A toy quadcopter stands on this lower shell, with its cell inside. Datum: craft centre on the board's top face, x aft, y right, z up, mm.

- Canopy rim: x -15 to 16.6, half-width 9.7 at x = -2. Its hooks, 2.4 wide, ledges at z -1.5: nose centre and both flanks at x 10.5. Tooth pairs at y ±3 (teeth 0.7 wide, 0.9 deep, 1.1 apart) straddle something at x 14.8 to 16.2.
- Board, 1 thick, crosses the rim on each side near (-10, 8.8), x = -2.3 to 5.1 (right: -3.6 to 6.35) and (15.1, 5.2). A tab 2.9 wide also crosses it at the tail's centre, over the charging socket, and ends at x = 20.5.
- Cell: 14 wide, x = -11.3 to 7.2, z = -8.7 to -2.7; a thinner taped end, 1.5 higher underneath, runs to 10.7.
- Switch under (1, 8.1): 6.7 x 2.6 x 1.4, 8.3 over its lugs, knob right.
- Charging socket: 4.25 wide, 3.5 high, mouth at x = 16.3.

A 20 N side push; falls; 200,000 a year.

ABS, injection moulded and parted at the rim, so every seat is open upward. The 1 mm belly lies directly under the cell and is flat, so the craft stands level. The stern rises where the cell's taped end is thinner.

The board's struts lie in notches 1.1 mm deep with 0.2 mm play around them. The switch and socket get openings from the rim as well, which lets the tub come up from below after they are soldered. Two ribs a side centre the cell with about 0.3 mm play.

The canopy's hooks catch in three windows, 2.8 x 1.4 mm, which slides pierce in the mould. They go right through the wall, so a blade can free the hooks.

At the tail, a 1 mm wide post on each side of the socket's port stands between the canopy's teeth and takes the side push. A 1 mm bulkhead just ahead braces this part of the wall. The 20 N push is still to be tested.

The part in build123d (millimetres):

```python
"""Tub."""

import functools
import math
from build123d import *

DIAGONAL = 50
ARM = DIAGONAL / 2 * math.cos(math.radians(45))
ROTORS = {  # place, turning sense from above (1 is anticlockwise), blade angle at rest
    "front left": ((-ARM, -ARM), -1, -32),
    "front right": ((-ARM, ARM), 1, 47),
    "rear right": ((ARM, ARM), -1, -53),
    "rear left": ((ARM, -ARM), 1, 52),
}
WALL = 1  # both shells
BELLY_T = WALL
BOARD_T = 1
UNDER_PARTS = 0.8  # the tallest part on the board's underside over the pouch
SWELL_ROOM = 0.9  # a tenth of the cell's thickness, with its tolerance and the board's play
PAD_T = UNDER_PARTS + SWELL_ROOM
CELL_T = 6
SEAM = BELLY_T + CELL_T + PAD_T + BOARD_T  # the board's top face, where the shells meet; the craft rests on its belly
TAB_END, TAB_W = 20.5, 2.9
BOARD_EDGE = [
    (-12.2, 1.6, 0.5), (-13.4, 2.4, 0.5), (-12.6, 5.3, 1), (-10.7, 6.9, 0.5), (-10.1, 8.0, 0.5),  # nose of the deck
    (-14.2, 12.1, 1), (-16.0, 12.8, 2), (-22.4, 12.8, 3.5), (-22.4, 19.5, 0.5), (-20.2, 21.7, 0.5), (-11.2, 21.7, 0.5),  # front pad
    (-0.4, 9.6, 1.5), (3.5, 9.6, 1.5),  # waist
    (15.9, 22.0, 0.5), (20.6, 22.0, 0.5), (22.5, 20.1, 0.5), (22.5, 14.9, 0.5), (19.1, 11.8, 1), (17.1, 5.0, 1),  # rear pad and knee
    (14.4, 4.2, 0.5), (15.0, TAB_W / 2, 0.5), (TAB_END, TAB_W / 2, 0.4),  # tail, and the tab over the charging socket
]
FRONT_WINDOW = [(-7.9, 7.8, 0.5), (-13.5, 13.4, 1.5), (-13.5, 19.2, 1), (-12.0, 20.4, 0.8), (-1.2, 8.4, 0.5)]
REAR_WINDOW = [(3.9, 7.9, 0.5), (11.6, 15.6, 0.9), (13.2, 14.5, 2), (14.6, 13.0, 2), (17.5, 12.0, 0.8), (15.9, 6.2, 0.8), (12.4, 5.3, 0.5), (11.8, 3.5, 0.5), (8.5, 5.1, 0.5), (8.2, 6.7, 0.5)]
SHELF_WINDOWS = [[*FRONT_WINDOW[:-1], (-3.6, 11.07, 0.5), (-3.6, 8.2, 0.5)], [(6.35, 7.2, 0.5), (6.35, 10.35, 0.5), *REAR_WINDOW[1:]]]
SEAT_D, KEYWAY_D = 6.5, 1.1  # the round motor seats in the board's pads, and the keyway at the edge of each
CANOPY_PLAN = [(-15.0, 0), (-14.7, 3.5), (-13.3, 6.5), (-10.8, 8.5), (-7, 9.4), (-2, 9.7), (3, 9.5), (7, 8.6), (11, 7.1), (14.6, 5.7), (16.2, 3.5), (16.6, 0)]
TUB_STEP = 0.15  # the canopy's rim overhangs it
TUB_FLOOR = [(-14.7, 0), (-14.4, 3.4), (-13.0, 6.3), (-10.6, 8.25), (-6.9, 9.1), (-2, 9.4), (2.9, 9.1), (6.8, 8.2), (10.8, 6.7), (14.4, 5.4), (15.9, 3.3), (16.3, 0)]
KEEL = [(-15.5, -3.6), (-11.6, -SEAM), (6.5, -SEAM), (17.5, -6.2)]  # chin, flat belly and stern
KEEL_BLEND, BILGE_R = 3, 2
NOTCH_PLAY, NOTCH_DEPTH = 0.2, BOARD_T + 0.1
PANEL_X, PANEL_W, PANEL_Z, PANEL_STEP = 1.5, 4, -2.4, 0.15  # the shallow panel under the left waist
PORT_W, PORT_FOOT_W, PORT_R = 5, 4.8, 0.5  # the opening in the tail for the charging socket
BULKHEAD_X, BULKHEAD_T = 13.3, 1  # it braces the tail round the port and seats the board
CELL_RIB_X, CELL_RIB_T, CELL_RIB_TOP, CELL_PLAY, RIB_DRAFT = (-6, 2), 0.9, -3.5, 0.3, 0.75  # two ribs a side lead the cell in and keep it centred
CATCHES = [((0, 0), (-1, 0), 2.8, 0.6), ((10.5, 0), (0, 1), 2.8, 0.45), ((10.5, 0), (0, -1), 2.8, 0.45)]  # a point inside, the way out, window width, bite
WINDOW_TOP, WINDOW_H = -1.3, 1.4
POST_W = 1
TOOTH_X = (15.3, 14.75)
TOOTH_W = 0.7
CELL_W = 14
CELL_L = 22
SWITCH_AT, SWITCH_L, SWITCH_W, SWITCH_H = (1, 8.1), 6.7, 2.6, 1.4  # PCM12 pattern, under the right waist, where a finger comes in between the arms
SWITCH_SPAN = 8.3
SWITCH_LUG_H = 0.5
SOCKET_MOUTH = 16.3
SOCKET_H = 3.5
PORT_DEPTH = BOARD_T + SOCKET_H + NOTCH_PLAY


def mirrored(half):
    return [(x, -y, *rest) for x, y, *rest in reversed(half)]


def rounded_face(corners):
    """A polygon of (x, y, radius) corners."""
    points, arcs = [Vector(x, y) for x, y, _ in corners], []
    for k, (_, _, r) in enumerate(corners):
        back, on = ((points[(k + step) % len(points)] - points[k]).normalized() for step in (-1, 1))
        half = math.acos(back.dot(on)) / 2
        middle = points[k] + (back + on).normalized() * (r / math.sin(half) - r)
        arcs.append(Edge.make_three_point_arc(points[k] + back * (r / math.tan(half)), middle, points[k] + on * (r / math.tan(half))))
    return Face(Wire([edge for a, b in zip(arcs, arcs[1:] + arcs[:1]) for edge in (a, Edge.make_line(a @ 1, b @ 0))]))


@functools.cache
def board_face():
    """Deck, eight struts, four pads and the tab, as routed."""
    with BuildSketch(mode=Mode.PRIVATE) as face:
        add(rounded_face((BOARD_EDGE + mirrored(BOARD_EDGE))[::-1]))
        for window in (*SHELF_WINDOWS, mirrored(FRONT_WINDOW), mirrored(REAR_WINDOW)):
            add(rounded_face(window[::-1]), mode=Mode.SUBTRACT)
        with Locations(*[at for at, _, _ in ROTORS.values()]):
            Circle(SEAT_D / 2, mode=Mode.SUBTRACT)
        with GridLocations(2 * ARM + SEAT_D, 2 * ARM, 2, 2):
            Circle(KEYWAY_D / 2, mode=Mode.SUBTRACT)
    return face.sketch


def plan_ring(half, inset, z):
    """The closed, symmetric outline through a half plan, moved inward and set at a height."""
    curve = Edge.make_spline([Vector(*p) for p in half + mirrored(half[1:-1])], periodic=True)
    spots = [(0.5 + k / 48) % 1 for k in range(48)]
    ring = [curve.position_at(s) + curve.tangent_at(s).cross(Vector(0, 0, 1)) * inset + Vector(0, 0, z) for s in spots]
    return Wire([Edge.make_spline(ring, periodic=True, parameters=list(range(49)))])


def hull_sides(inset):
    """The tub's drafted wall, from the rim to under the belly."""
    return Solid.make_loft([plan_ring(CANOPY_PLAN, TUB_STEP + inset, 0), plan_ring(TUB_FLOOR, inset, -SEAM - 0.5)], ruled=True)


@functools.cache
def hull(wall=0.0):
    """The tub's smooth body, or the room one wall inside it."""
    with BuildPart(mode=Mode.PRIVATE) as body:
        add(hull_sides(wall))
        with BuildSketch(Plane.XZ):
            Polygon(*KEEL, (KEEL[-1][0], SEAM), (KEEL[0][0] - SEAM, SEAM), align=None)
            fillet(vertices().group_by(Axis.Y)[0], KEEL_BLEND)
            if wall:
                offset(amount=-BELLY_T)
        extrude(amount=SEAM * 2, both=True, mode=Mode.INTERSECT)
        side = body.faces().filter_by(GeomType.BSPLINE).sort_by(SortBy.AREA)[-1]
        fillet([e for e in side.edges() if e.bounding_box().max.Z < -1], max(BILGE_R - wall, 0.3))
    return body.part.solid()


@functools.cache
def catch_seat(catch):
    """Where a window's top edge lies on the tub's inner face, and the way that the wall runs there."""
    start, out = catch[:2]
    hits = hull(WALL).find_intersection_points(Axis((*start, WINDOW_TOP), (*out, 0)))
    at, normal = max(hits, key=lambda hit: hit[0].dot(Vector(*out)))
    return Vector(at.X, at.Y, 0), Vector(-normal.Y, normal.X, 0).normalized()


def along_catch(catch, profile, less=0.0):
    """A prism along the wall at a catch, narrower than the window by less; the profile is (out from the inner face, z)."""
    (at, run), out = catch_seat(catch), Vector(*catch[1])
    slant = out.cross(run).length
    span = run * ((catch[2] - less) / slant)
    return Solid.extrude(Face(Wire.make_polygon([at - span / 2 + out * (u / slant) + Vector(0, 0, z) for u, z in profile])), span)


@functools.cache
def tub_notches():
    """Seats for the struts, openings for the switch and the socket, and the panel; all are open to the rim."""
    with BuildPart(mode=Mode.PRIVATE) as notches:
        with BuildSketch():
            add(board_face())
            offset(amount=NOTCH_PLAY)
        extrude(amount=NOTCH_DEPTH, both=True)
        with Locations((*SWITCH_AT, 0)):
            Box(SWITCH_L + 2 * NOTCH_PLAY, 2 * SWITCH_W, 2 * (BOARD_T + SWITCH_H + NOTCH_PLAY))
            Box(SWITCH_SPAN + 2 * NOTCH_PLAY, 2 * SWITCH_W, 2 * (NOTCH_DEPTH + SWITCH_LUG_H))
        with BuildSketch(Plane.YZ.offset(SOCKET_MOUTH)):
            port = [(PORT_FOOT_W / 2, -PORT_DEPTH), (PORT_W / 2, 0), (PORT_W / 2, NOTCH_DEPTH)]
            Polygon(*port, *[(-y, z) for y, z in reversed(port)], align=None)
            fillet(vertices().group_by(Axis.Y)[0], PORT_R)
        extrude(amount=SOCKET_MOUTH - BULKHEAD_X + BULKHEAD_T, both=True)
        with Locations(*[(TOOTH_X[1], side * (PORT_W / 2 + POST_W + TOOTH_W / 2 + NOTCH_PLAY), 0) for side in (-1, 1)]):  # room for the outer teeth
            Box(4 * WALL, TOOTH_W + 2 * NOTCH_PLAY, 2 * NOTCH_DEPTH)
        with BuildPart():
            with Locations((PANEL_X, -DIAGONAL / 4, 0)):
                Box(PANEL_W, DIAGONAL / 4, -2 * PANEL_Z)
            add(hull_sides(PANEL_STEP), mode=Mode.SUBTRACT)
    return notches.part


@functools.cache
def tub_room():
    """The tub's inside, less the bulkhead in its tail and the ribs beside the cell."""
    lean, face = SEAM * math.tan(math.radians(RIB_DRAFT)), CELL_W / 2 + CELL_PLAY

    def blade(x, thick, top):
        return [(x - thick / 2 - lean, top - SEAM), (x + thick / 2 + lean, top - SEAM), (x + thick / 2, top), (x - thick / 2, top)]

    with BuildPart(mode=Mode.PRIVATE) as room:
        add(hull(WALL))
        with BuildPart(mode=Mode.SUBTRACT):
            with BuildSketch(Plane.XZ):
                for x in CELL_RIB_X:
                    Polygon(*blade(x, CELL_RIB_T, CELL_RIB_TOP), align=None)
            extrude(amount=CELL_W, both=True)
            with BuildSketch(Plane.YZ):  # the cell's bay, with its lead-in
                bay = [(face - lean, CELL_RIB_TOP - SEAM - 1), (face, CELL_RIB_TOP - 1), (face + 1.2, CELL_RIB_TOP + 1)]
                Polygon(*bay, *[(-y, z) for y, z in reversed(bay)], align=None)
            extrude(amount=CELL_L, both=True, mode=Mode.SUBTRACT)
        with BuildSketch(Plane.XZ):
            Polygon(*blade(BULKHEAD_X, BULKHEAD_T, -NOTCH_DEPTH), align=None)
        extrude(amount=CELL_W, both=True, mode=Mode.SUBTRACT)
    return room.part.solid()


def window(catch, reach=2 * WALL):
    return along_catch(catch, [(-WALL, WINDOW_TOP), (reach, WINDOW_TOP), (reach, WINDOW_TOP - WINDOW_H), (-WALL, WINDOW_TOP - WINDOW_H)])


with BuildPart() as tub:
    add(hull())
    add(tub_room(), mode=Mode.SUBTRACT)
    add(tub_notches(), mode=Mode.SUBTRACT)
    for catch in CATCHES:
        add(window(catch), mode=Mode.SUBTRACT)

result = tub.part
```
